People must not be able to touch the 5 kV terminal on a vacuum pump. This guard surrounds it, and also carries the cable screen's return current to the pump body.

Datum is the shoulder on the pump's terminal, z outwards. From there an M18 x 1 male thread runs to z = 10; the shoulder is 19.5 across. An insulating liner, 20.6 in diameter and 111.5 long, follows the thread and must be kept from sliding either way. The cable plug has a spigot 20.9 across, which reaches in from the guard's open end at z = 135.8 to z = 121.8. An M3 screw enters the spigot from the side, 7 from that end, and alone holds the plug. A tug on the cable can put 50 N sideways on the plug at z = 151. Dry indoor air, 40 a year.

The guard is part of the earth path, so it has to be bare metal from thread to plug. I take 6061 bar of 24 mm, uncoated, which drills easily to this depth.

From the plug's end it is bored to 21, down to z = 10. From the other end it is threaded M18 x 1 for 10 mm. The step between the two bores stops the liner, and the plug's spigot shuts it in with 0.3 mm of end play, so it needs no fixing of its own.

The wall is 1.5 mm. A 50 N tug acts 141 mm from the step: 7,000 N mm on the 24/21 section gives about 13 MPa.

A 3.4 mm cross hole, 7 from the end, passes the plug's screw, which both locks the plug and makes the earth contact. A small lead-in helps the spigot enter.

CAD program (FreeCAD, mm):

```python
"""HV sleeve. The earthed guard round the feedthrough; it screws onto the body's nose at z = 0."""

import FreeCAD as App
import Part
from FreeCAD import Vector

CF16_THICK = 7.5
KNIFE_DEPTH = 0.65
EDGE = 0.5
GASKET_T = 2
GAP = GASKET_T - 2 * KNIFE_DEPTH  # between two bolted faces, before the knives bite into the copper
FEED_REACH = 99
FEED_NOSE_D = 18
FEED_NOSE_L = 20
FEED_THREAD = 10
FEED_END = FEED_REACH + GAP + CF16_THICK + FEED_NOSE_L
SLEEVE_D, SLEEVE_BORE, SLEEVE_END = 24, 21, 253
PLUG_SPIGOT = 14
SLEEVE_L = SLEEVE_END - FEED_END + FEED_THREAD


def mouth(d, z, size=0.3):
    """Lead-in on a bore along Z that opens upwards at z."""
    return Part.makeCone(d / 2, d / 2 + size, size, Vector(0, 0, z - size))


sleeve = Part.makeCylinder(SLEEVE_D / 2, SLEEVE_L)
sleeve = sleeve.makeChamfer(EDGE, [e for e in sleeve.Edges if isinstance(e.Curve, Part.Circle)])
sleeve = sleeve.cut(Part.makeCylinder(FEED_NOSE_D / 2, FEED_THREAD))
sleeve = sleeve.cut(Part.makeCylinder(SLEEVE_BORE / 2, SLEEVE_L - FEED_THREAD, Vector(0, 0, FEED_THREAD)))
sleeve = sleeve.cut(mouth(SLEEVE_BORE, SLEEVE_L))
sleeve = sleeve.cut(
    Part.makeCylinder(3.4 / 2, SLEEVE_D, Vector(0, 0, SLEEVE_L - PLUG_SPIGOT / 2), Vector(0, -1, 0))
)

result = sleeve
Part.show(result)
```
